- One of four rollers that carry an underwater hull crawler. It takes a belt's drive, carries foam discs and joins a track wheel. Distances run along the axle from the robot's middle.
- Fixed 10 mm axle. The inner plain bush, 14 mm outside and 10 long, starts at 3.5; the outer one sits in the track wheel, near 190.
- Foam discs, 84 outside and 21 bore, fill 28 to 148. They slide on from the inner end and must not slip round; each has a 2.5 mm slit.
- An end cap presses on between 3.5 and 22.
- A 5 mm round belt runs at 42.5 radius, centred at 153.2.
- The track wheel meets it at 163, with three 3.5 mm tapping screws on a 50 circle and a 16.8 mm spigot, 5 deep. A track of 44.8 radius starts at 164.
- Loads: 4 N m, and 225 N across when someone leans on the robot.
- Room: 50 mm radius. Sea water; 800 a year.

Eight hundred a year, with groove, bosses and tube in one piece, justify a mould. ASA stands sea and sun.

- The tube is 19 mm outside at the inner end and grows with 0.6 degrees of draft. The same taper lets the foam discs start easily. A 0.4 mm shoulder at 22 stops the end cap.
- With 225 N midway between bushes 182 mm apart, the tube sees 225 x 182 / 4 = 10,200 N mm, or about 14 MPa.
- A fin along the tube enters the discs' slits and turns them. It thickens from 1.2 to 3.8 mm, so it grips the foam from about 84 outwards, and harder towards the outer end. Further in, the 2.5 mm slits leave it up to 1.2 mm of play, and it turns those discs once that is taken up.
- The belt wedges in a 40 degree V-groove whose floor lies 3 mm under the belt's middle. The groove is an undercut, so the mould opens sideways there.
- The rim reaches 45 mm radius and guides the track's inner edge. Three cored bosses behind it take the tapping screws.

CAD program (FreeCAD, mm):

```python
"""Half roller. A tube with a key fin for the foam discs, the belt's groove and the track's inner flange."""

import FreeCAD as App
import Part
from FreeCAD import Vector
from math import cos, radians, sin, tan

ROLLER_IN = 3.5
DISC_IN = 148
BELT_X = 153.2
ROLLER_OUT = 163
FLANGE_R = 45
GROOVE_R = 42.5
BELT_D = 5
VEE_ANGLE, VEE_DEPTH = 40, 3  # the round belts wedge in V-grooves, whose floor lies so far under the belt's middle
TUBE_D = 19
BUSH_D = 14
BUSH_L = 10
WHEEL_CIRCLE = 50
KEY_FIN_R = 24
SEPARATOR_HUB = 22
SHOULDER = 0.4
DRAFT = 0.6


def turned(outside, inside):
    """The section of a round piece: its outside from bottom to top, and its bore from top to bottom."""
    points = [Vector(r, 0, z) for r, z in [*outside, *inside]]
    return Part.Face(Part.makePolygon([*points, points[0]]))


def slope(depth):
    return depth * tan(radians(DRAFT))


def vee(pitch_r, z, r, side):
    """The point at radius r on one flank of a round belt's groove."""
    half = radians(VEE_ANGLE / 2)
    return r, z + side * (BELT_D / 2 / cos(half) + (r - pitch_r) * tan(half))


def tube_r(z):
    """The tube's outside; it has a shoulder for the end cap."""
    return TUBE_D / 2 + slope(z - ROLLER_IN) + SHOULDER * (z > SEPARATOR_HUB)


def tube_bore(z):
    return BUSH_D / 2 + slope(z - ROLLER_IN - BUSH_L)


web, floor = DISC_IN + 2.6, GROOVE_R - VEE_DEPTH
groove = [vee(GROOVE_R, BELT_X, r, side) for r, side in ((FLANGE_R - 1.5, -1), (floor, -1), (floor, 1), (FLANGE_R, 1))]
section = turned([(TUBE_D / 2, ROLLER_IN), (tube_r(SEPARATOR_HUB), SEPARATOR_HUB), (tube_r(SEPARATOR_HUB) + SHOULDER, SEPARATOR_HUB), (tube_r(DISC_IN), DISC_IN),
                  (FLANGE_R - 1.5, DISC_IN), *groove, (FLANGE_R, ROLLER_OUT - 4), (FLANGE_R - 0.8, ROLLER_OUT - 3.3), (FLANGE_R, ROLLER_OUT - 2.6), (FLANGE_R, ROLLER_OUT)],
                 [(FLANGE_R - 3.2, ROLLER_OUT), (FLANGE_R - 3.4, ROLLER_OUT - 4.2), (FLANGE_R - 6.2, ROLLER_OUT - 4.6), (FLANGE_R - 7.7, ROLLER_OUT - 6), (FLANGE_R - 7.9, web), (tube_r(web), web), (tube_r(web) - 0.3, ROLLER_OUT),
                  (tube_bore(ROLLER_OUT), ROLLER_OUT), (BUSH_D / 2, ROLLER_IN + BUSH_L), (BUSH_D / 2, ROLLER_IN)])
part = section.revolve(Vector(0, 0, 0), Vector(0, 0, 1), 360)

fin = []
for z, reach, thick in ((SEPARATOR_HUB, KEY_FIN_R, 1.2), (DISC_IN, KEY_FIN_R + 2, 1.2 + 2 * slope(DISC_IN - SEPARATOR_HUB))):
    x, y = thick / 2, tube_r(z) - 1
    fin.append(Part.makePolygon([Vector(-x, y, z), Vector(x, y, z), Vector(x, reach, z), Vector(-x, reach, z), Vector(-x, y, z)]))
part = part.fuse(Part.makeLoft(fin, True)).removeSplitter()

spots = [Vector(WHEEL_CIRCLE / 2 * cos(radians(a)), WHEEL_CIRCLE / 2 * sin(radians(a)), web) for a in (30, 150, 270)]
part = part.fuse([Part.makeCone(4, 3.7, ROLLER_OUT - web, spot) for spot in spots]).removeSplitter()
part = part.cut([Part.makeCone(1.35, 1.5, ROLLER_OUT - web, spot) for spot in spots])

result = part.removeSplitter()
Part.show(result)
```
